When power fails, a sprung pin drops beside a robot's motor shaft and has to catch something. Design that something. It sits loose on the shaft, clamped between two friction rings, so that it slips at no more than 2.4 N m and spares the gear behind it.

From the shaft's axis: the seat is 29.96 mm across; the friction rings, bonded to both faces of the part, reach out to 42 mm diameter. The pin is 5 mm across, parallel to the shaft, its centre 30 mm out. It lifts 3.5 mm and must then clear the part by 1.5 mm. A fixed cup with a 77 mm bore surrounds everything.

The gear behind is 101:1, and the arm should sink less than 1° before it is caught. The rubbing faces run dry. Each arm uses three, which makes 75 a year.

A pin lift of 3.5 mm less 1.5 mm clearance leaves 2 mm of thickness, so the part is flat: cut by laser from hardened spring steel strip and deburred. No hardening afterward means no warping. Phosphating gives the glue of the friction rings a key.

Six points stand 60° apart. At worst the shaft turns that far before one meets the pin, and the arm sinks 60 / 101 = 0.6°.

The points reach 68 mm across, 4.5 mm inside the cup's wall. Between them the edge curves in to 48 mm, which leaves the friction rings fully backed and the pin 3.5 mm of room below. At the pin's circle a point is 6.4 mm wide, so most of the turn is open gap for the pin to fall into.

At 2.4 N m the pin pushes with 2.4 / 0.030 = 80 N round the shaft. It meets the curved edge at a slant of 46°, so without friction the full force is 80 / cos 46° = 115 N, which also presses the pin outward. The body of a point sees less than 20 MPa. Where the round pin touches the 2 mm edge, the contact pressure is far higher, about 900 MPa: hardened spring steel bears that, mild steel would dent. The 30.3 mm bore turns freely on the shaft.

The model, in build123d:

```python
"""Large brake star."""

import math
from dataclasses import dataclass
from functools import cache
from build123d import *

RUN_GAP = 0.2
BALL_FIT = 0.004
KEY_DROP = 3.5
SPLINE_PILOT = 2
CLIP_LAND = 1.5
SEAL_RAMP = (0.5, 1.9)  # the 15 degree lead-in over which a seal's lip passes
LINING_T = 0.8
PRESSURE_T = 1.5
SHIM_T = 0.5
BRAKE_PLAY = 0.15
PIN_LIFT = 1.5
PRELOAD_GAP = 1
STANDOFF_H = 12
BOARD_T = 1.6
HEAD_D = 7
RING_H = 4
HUB_H = 5
HUB_LIP = 0.8
GRIP_WALL = 1.2


@dataclass(frozen=True)
class Seat:
    """A connection: the spigot of one link in the lip of the next, a key pin that clocks it, radial screws, and a flat ring over them."""
    name: str
    width: float
    outer: float
    lip: float
    ring: float  # the flat ring's bore before it is stretched over the lip
    spigot: float
    screw: int
    length: int
    count: int
    key: tuple

    key_out = property(lambda seat: 0.6 * seat.key[0])
    key_z = property(lambda seat: seat.width / 2 - KEY_DROP)
    keyway_z = property(lambda seat: seat.key_z - seat.key[0] / 2 - 0.5)


LARGE_SEAT = Seat("Large", width=13, outer=58, lip=56, ring=54.75, spigot=50, screw=4, length=12, count=12, key=(3, 8))


@dataclass(frozen=True)
class Size:
    """A joint module. Z is its axis, with the output below and the lid above; the branch points along X."""
    name: str
    seat: Seat
    branch_r: float
    blend: float
    out: float  # to the middle of the flat ring on the output
    arm: float  # to the middle of the flat ring on the branch
    seam: float
    lid_top: float
    lid_edge: float
    boss_at: float
    boss_r: float
    core_r: float  # everything from here on lies inside
    pocket_x: float
    gear_r: float
    gear_pcd: float
    gear_screw: int
    gear_screws: int
    gear_screw_l: int
    gear_pin: tuple
    brim: tuple  # the flexspline's clamped rim: inner radius, thickness
    cup_r: float
    cup_l: float
    race_h: float
    spline_r: float
    spline_h: float
    pilot_r: float
    hub_pcd: float
    hub_screw: int
    hub_screws: int
    hub_screw_l: int
    flange_web: float
    flange_rim: float
    wave_r: float
    wave_h: float
    wave_flat: float
    wave_recess: float  # room for the circlip and its pliers
    wave_clip: tuple
    seal: tuple
    bearing: tuple
    web_z: float
    stator: tuple
    rotor: tuple
    deck: float
    ear_at: float
    ear_r: float
    plate_r: float
    plate_wall: float
    plate_z: float
    plate_t: float
    brake_z: float
    brake_seat: float
    star: tuple
    washer: tuple  # the brake's wave washer: width, thickness, fitted height, free height
    shim_r: float  # DIN 988
    preload: tuple  # the rear bearing's wave spring: thickness, waves
    clip: tuple  # DIN 471: groove diameter, groove width, thickness
    encoder: tuple
    head_screw_l: int
    pin_at: float
    solenoid: tuple
    standoff_at: float
    board_r: float
    bridge: tuple  # on the board: its middle from the axis, and the pitch of its three rows
    plug_run: float  # from the harness's grommet to its socket
    pegs: tuple  # of the power sockets: diameter, distance behind the mouth, and places across a harness socket and the motor's
    support: tuple  # the cable tube's bearing in the rotor shaft
    tube_seal: tuple
    tube_bore: float
    harness: float
    core: float
    lead: float

    r = property(lambda s: s.seat.outer)
    mouth = property(lambda s: -s.out + s.seat.width / 2 + RUN_GAP)
    spline_z = property(lambda s: -s.out + s.seat.width / 2 + 1)
    cup_z = property(lambda s: s.spline_z + SPLINE_PILOT + 0.5)
    race_z = property(lambda s: s.cup_z + s.spline_h)
    shoulder_z = property(lambda s: s.cup_z + s.cup_l)
    brim_z = property(lambda s: s.shoulder_z - s.brim[1])
    gear_grip = property(lambda s: s.gear_screw_l - s.race_h - s.brim[1])
    wave_z = property(lambda s: s.race_z + 2)
    wave_clip_z = property(lambda s: s.wave_z - s.wave_clip[2])
    shaft_z = property(lambda s: s.wave_clip_z - CLIP_LAND)
    journal = property(lambda s: s.bearing[0] / 2)
    bearing_r = property(lambda s: s.bearing[1] / 2)
    bearing_seat = property(lambda s: s.bearing_r - BALL_FIT)
    abutment = property(lambda s: s.journal + 1)
    pad_z = property(lambda s: s.deck + 1)
    plate_top = property(lambda s: s.plate_z + s.plate_t)
    board_z = property(lambda s: s.plate_top + STANDOFF_H)
    board_top = property(lambda s: s.board_z + BOARD_T)
    tube_r = property(lambda s: s.support[0] / 2)
    tube_z = property(lambda s: s.flange_z + 2)
    ring_z = property(lambda s: s.plate_top + 1)
    ring_seat = property(lambda s: s.tube_r - SEAL_RAMP[0])
    tube_top = property(lambda s: s.ring_z + RING_H + HUB_H - HUB_LIP)
    shaft_top = property(lambda s: s.rear_z + s.bearing[2])
    support_z = property(lambda s: s.shaft_top - s.support[2])
    tube_seal_z = property(lambda s: s.support_z - s.tube_seal[1] - 0.5)
    hub_z = property(lambda s: s.shaft_z - 1)
    grip_r = property(lambda s: s.harness / 2 + GRIP_WALL)
    rear_z = property(lambda s: s.plate_z - PRELOAD_GAP)
    star_z = property(lambda s: s.brake_z + LINING_T)
    pressure_z = property(lambda s: s.star_z + s.star[2] + LINING_T)
    shim_z = property(lambda s: s.pressure_z + PRESSURE_T + s.washer[2])
    clip_z = property(lambda s: s.shim_z + SHIM_T)
    groove_z = property(lambda s: s.clip_z + s.clip[2] - s.clip[1])
    flat_z = property(lambda s: s.pressure_z - LINING_T / 2)
    stroke = property(lambda s: s.star[2] + PIN_LIFT)
    flange_z = property(lambda s: s.spline_z - s.flange_web)
    head_at = property(lambda s: s.encoder[1] + 0.3 + HEAD_D / 2)


LARGE = Size("Large", LARGE_SEAT, branch_r=57, blend=10, out=72.5, arm=65.5, seam=36, lid_top=66, lid_edge=9, boss_at=50.5, boss_r=5,
             core_r=52, pocket_x=44, gear_r=55, gear_pcd=102, gear_screw=4, gear_screws=12, gear_screw_l=30, gear_pin=(5, 14), brim=(44, 3.3), cup_r=31, cup_l=34,
             race_h=18.7, spline_r=42.5, spline_h=10, pilot_r=34, hub_pcd=77, hub_screw=4, hub_screws=12, hub_screw_l=30, flange_web=7.5, flange_rim=32,
             wave_r=11, wave_h=10, wave_flat=1, wave_recess=16, wave_clip=(21, 1.3, 1.2),
             seal=(35, 4), bearing=(25, 37, 7), web_z=-15, stator=(42.5, 26.5, 21), rotor=(26, 21, 17), deck=12, ear_at=47.5, ear_r=4,
             plate_r=42.5, plate_wall=4, plate_z=25, plate_t=9, brake_z=7.5, brake_seat=15, star=(34, 24, 2), washer=(4, 0.7, 1.5, 2.4), shim_r=21,
             preload=(0.6, 4), clip=(28.6, 1.6, 1.5), encoder=(13.5, 20), head_screw_l=20, pin_at=30, solenoid=(8, 10, 2.5), standoff_at=33,
             board_r=50, bridge=(36, 6.5), plug_run=25, pegs=(3, 5.15, (-2.35, 2.35), (0,)),
             support=(15, 21, 4), tube_seal=(19, 3), tube_bore=6, harness=5, core=2.4, lead=4)


def polar(radius, angle, z=0):
    return Vector(radius * math.cos(math.radians(angle)), radius * math.sin(math.radians(angle)), z)


def star_outline(s):
    tip, valley, _ = s.star
    with BuildSketch() as star:
        with BuildLine():
            for k in range(6):
                Line(polar(tip, 60 * k - 2.5), polar(tip, 60 * k + 2.5))
                ThreePointArc(polar(tip, 60 * k + 2.5), polar(valley, 60 * k + 30), polar(tip, 60 * k + 57.5))
        make_face()
        Circle(s.brake_seat + BRAKE_PLAY, mode=Mode.SUBTRACT)
    return star.sketch


@cache
def make_brake_star(s):  # with a dry lining on each face, it slips between the shaft's hub and the pressure ring when the pin catches a point
    with BuildPart() as star:
        extrude(star_outline(s), amount=s.star[2])
    return star.part


result = make_brake_star(LARGE)
```
